Task: the positive contact for an 18650 cell in the plastic trough of a small quadcopter, 40 a year.

Measure x from the inner face of the trough's end wall towards the cell, and z from the trough's floor.

- The cell's flat positive end rests against the contact at x 3.0; its axis is at z 8.4. A spring at the far end presses it there.
- A 6 x 3 mm magnet stands behind the contact, its face at x 2.7, its centre at z 7.2. It must pull the cell through the contact.
- A plastic boss surrounds the magnet, with a slot 5.4 mm wide for the contact. Its face is at x 2.55; from z 11.7 it slopes back, to x 2.0 at z 12.7.
- The cell is pushed down from above many times, and no edge may cut its sleeve.
- The trough is 18.8 mm wide inside. A 1.8 mm lead is soldered on 7.4 mm from the middle, below z 2.5.
- 8 A steady, 20 A in bursts; 50 N from the cell in a crash.

The far end has the spring and the magnet backs this contact, so it need not flex. Brass C260 conducts better than spring bronze and bends easily. It is laser cut from 0.3 mm sheet, bent and nickel-plated; the thin sheet also keeps the magnet close to the cell.

The strip is 5 mm wide, to fit the slot. Its section of 1.5 mm² carries 20 A at 13 A/mm², in bursts only. At the floor it widens into a foot of 17 x 2.2 mm on the wall, which brings the solder point out to the lead, clear of the boss. Sideways the foot has only 0.66 mm², so it carries 12 A/mm² steady and 30 A/mm² in bursts. That will do, as it is just 4 mm from the strip to the lead: 0.4 mΩ, which makes 0.15 W at 20 A, and the copper lead draws this heat off.

Two opposite 90° bends step the strip out from the wall to x 3.0, just below the magnet. It then runs straight up over the magnet's face, so the 50 N goes through the magnet into the wall and not into the bends.

At z 10.3 a third bend, of 30°, starts a ramp that leads the cell in. Its end lies 1 mm further back, sunk in the boss, so the end's edge does not meet the sleeve.

The strip's two long edges do meet it. Below z 11.7 they stand up to 0.45 mm proud of the boss, and the sleeve slides along them. Sharp edges could slit it, and a slit sleeve bares the can, which is the minus pole, right at the plus contact. So before plating, both edges are deburred and rounded to 0.1 mm on the cell's side, from the foot to the ramp's end.

The model, in CadQuery:

```python
"""Front contact. A stepped strip whose foot lies on the end wall.

The wall's inner face is at X = 37.3 and the trough's floor at Z = 19; the cell lies towards -X.
"""

import math
import cadquery as cq

PLATE = 2
GAP = 14
DECK = PLATE + GAP  # underside of the plate that carries the trough
TOP = DECK + PLATE
TROUGH_X = 38.5
END_T = 1.2
FLOOR_T = 1
FLOOR_Z = TOP + FLOOR_T
MAGNET_T = 3
MAGNET_SINK = 0.3
FRONT_WALL = TROUGH_X - END_T
STRIP_T, STRIP_R, STRIP_W, FOOT_W, FOOT_H, FOOT_R = 0.3, 0.6, 5, 17, 2.2, 0.8
STEP_Z = 22.7
KNEE_Z = 29.3
KNEE_R = 2
RAMP = 30
RAMP_L = 1.4
EDGE_R = 0.1  # on the strip's long edges, along which the cell's sleeve slides
PLUS_X = FRONT_WALL + MAGNET_SINK - MAGNET_T - STRIP_T  # the cell's positive end
OUTER_R = STRIP_R + STRIP_T  # outside of the step's bends


def polar(r, angle):
    return r * math.cos(math.radians(angle)), r * math.sin(math.radians(angle))


def knee(r):
    """The end of the knee's arc of radius r."""
    x, z = polar(r, 180 - RAMP)
    return PLUS_X + STRIP_T + KNEE_R + x, KNEE_Z + z


ramp_x, ramp_z = polar(RAMP_L, 90 - RAMP)

strip = (
    cq.Workplane("XZ")
    .moveTo(FRONT_WALL, FLOOR_Z)
    .vLineTo(STEP_Z - OUTER_R)
    .tangentArcPoint((-OUTER_R, OUTER_R))
    .hLineTo(PLUS_X + OUTER_R)
    .tangentArcPoint((-STRIP_R, STRIP_R))
    .vLineTo(KNEE_Z)
    .tangentArcPoint(knee(KNEE_R), relative=False)
    .line(ramp_x, ramp_z)
    .line(*polar(STRIP_T, 180 - RAMP))
    .lineTo(*knee(KNEE_R + STRIP_T))
    .tangentArcPoint((PLUS_X, KNEE_Z), relative=False)
    .vLineTo(STEP_Z + STRIP_R)
    .tangentArcPoint((OUTER_R, -OUTER_R))
    .hLineTo(FRONT_WALL - OUTER_R)
    .tangentArcPoint((STRIP_R, -STRIP_R))
    .vLineTo(FLOOR_Z)
    .close()
    .extrude(STRIP_W / 2, both=True)
    .edges("|Z")
    .edges("<X")
    .fillet(EDGE_R)  # the round follows each edge through the bends
)

foot = (
    cq.Workplane("XY")
    .box(STRIP_T, FOOT_W, FOOT_H, centered=(False, True, False))
    .edges("|X")
    .fillet(FOOT_R)
    .translate((FRONT_WALL - STRIP_T, 0, FLOOR_Z))
)

result = strip.union(foot)
```
